Each tentacle of a mechanical jellyfish hangs from a gear that swirls it while a carrier takes it round. Eight per lamp make 400,000 a year. Heights are from the carrier's top face.

Requirements:
- Runs in a carrier hole 5.05 mm across at the top, narrowing by 0.6° a side, 5.7 mm deep.
- Meshes at 21 mm centres with a 64-tooth sun and inside a 104-tooth ring, both module 0.5, 20°, unshifted, at 0.4 to 3.4.
- A fixed cover lies at 7.2 and must keep the gear from lifting out.
- The soft tentacle pushes in from below. Its root is a 3.08 mm D, flat 1.04 mm from the axis, 6.1 mm long, with a 3.6 mm barb above.
- A child must be able to set all eight tentacles alike, against arrows that lie outward on the carrier.
- Sideways pull up to 14 N; about 28 rpm, dry.

The centres fix the teeth: 21 mm at module 0.5 is 84, less the sun's 64, which leaves 20. The ring agrees, as 104 − 20 = 84.

Acetal runs dry in the carrier, and moulding makes gear, journal and socket in one shot. The journal is 4.85 mm across and tapers with its hole. A pull of 14 N over 4.85 × 5.7 mm is only 0.5 MPa. A wider shoulder carries the gear on the carrier and holds the teeth 0.35 mm above it.

The socket is a D, 3 mm across and 6 mm deep, slightly tight on the tentacle's root so that it can't turn. Above it the hole opens to at least 3.7 mm, and the barb snaps over that ledge.

A boss rises to 0.2 mm below the cover, so the gear can't climb out of mesh. A raised pointer on the upper face goes toward the carrier's arrow, and the gate hides in a notch of the boss.

The model, in CadQuery:

```python
"""Planet gear. Its pointer goes toward the carrier's arrow, which keeps neighbouring tentacles 5 mm apart; the notch above it holds the gate.

The carrier's top face, from which the brief counts heights, lies here at z = 11.2 (DISC_TOP)."""

import math
import cadquery as cq

DRAFT = 0.6  # degrees, on bosses, bores and other deep faces
WELL_D = 1.5
WELL_DEPTH = 0.5


def polar(radius, angle):
    return (radius * math.cos(math.radians(angle)), radius * math.sin(math.radians(angle)))


MODULE = 0.5
PRESSURE_ANGLE = 20
THINNING = 0.06
Z_PLANET = 20
END_PLAY = 0.1
THRUST = 0.2
DISC_TOP = 11.2
MESH_Z = 11.6
MESH_H = 3
COVER_Z = 18.4
PLANET_Z = 5.3
PLANET_D = 4.85
MARK_SIZE = 1.2
MARK_DEPTH = 0.3
ROOT_D = 3
ROOT_FLAT = 1
ROOT_LENGTH = 6
BEAD = 0.3


def lean(height, draft=DRAFT):
    return abs(height) * math.tan(math.radians(draft))


def boss(d, root, tip):
    """Round boss or cored hole, d across at the height root and narrowing toward the height tip."""
    cone = cq.Solid.makeCone(
        d / 2, d / 2 - lean(tip - root), abs(tip - root), cq.Vector(0, 0, root), cq.Vector(0, 0, 1 if tip > root else -1)
    )
    return cq.Workplane(obj=cone)


def flatted(d, flat, z, length):
    """A D section with its flat toward +y."""
    half = math.sqrt((d / 2) ** 2 - flat**2)
    return (
        cq.Workplane("XY", origin=(0, 0, z))
        .moveTo(-half, flat)
        .threePointArc((0, -d / 2), (half, flat))
        .close()
        .extrude(length)
    )


def teeth(count, z, phase=0.0):
    """Involute outline at height z with a tooth at the angle phase."""
    pitch, angle = MODULE * count / 2, math.radians(PRESSURE_ANGLE)
    base = pitch * math.cos(angle)
    tip = pitch + MODULE
    root = pitch - 1.25 * MODULE
    thick = MODULE * math.pi / 2 - THINNING

    def point(radius, tooth, side):
        roll = math.acos(min(base / radius, 1))
        half = thick / 2 / pitch + math.tan(angle) - angle - math.tan(roll) + roll
        return polar(radius, phase + 360 * tooth / count + side * math.degrees(half))

    middle = (base + tip) / 2
    outline = cq.Workplane("XY", origin=(0, 0, z)).moveTo(*point(root, 0, -1))
    for k in range(count):
        outline = (
            outline.lineTo(*point(base, k, -1))
            .threePointArc(point(middle, k, -1), point(tip, k, -1))
            .lineTo(*point(tip, k, 1))
            .threePointArc(point(middle, k, 1), point(base, k, 1))
            .lineTo(*point(root, k, 1))
        )
        if k < count - 1:
            outline = outline.lineTo(*point(root, k + 1, -1))
    return outline.close()


collar = (
    cq.Workplane("XY", origin=(0, 0, DISC_TOP + END_PLAY / 2))
    .circle((PLANET_D + 2) / 2)
    .extrude(MESH_Z - DISC_TOP - END_PLAY / 2)
)
pointer = (
    cq.Workplane("XY", origin=(PLANET_D / 2 + 0.7, 0, MESH_Z + MESH_H))
    .polygon(3, 2 * MARK_SIZE)
    .extrude(2 * MARK_DEPTH)
)
notch = (
    cq.Workplane(cq.Plane((PLANET_D / 2, 0, COVER_Z - THRUST), (1, 0, 0), (0, 0, -1)))
    .rect(PLANET_D / 2, WELL_D)
    .extrude(WELL_DEPTH, taper=DRAFT)
)

result = (
    teeth(Z_PLANET, MESH_Z, phase=180 / Z_PLANET)
    .extrude(MESH_H)
    .union(collar)
    .union(boss(PLANET_D, DISC_TOP + END_PLAY / 2, PLANET_Z))
    .union(boss(PLANET_D + 1, MESH_Z + MESH_H, COVER_Z - THRUST))
    .union(pointer)
    .cut(boss(ROOT_D + 2 * BEAD + 0.3, COVER_Z - THRUST, PLANET_Z + ROOT_LENGTH))
    .cut(notch)
    .cut(flatted(ROOT_D, ROOT_FLAT, PLANET_Z, ROOT_LENGTH))
)
```
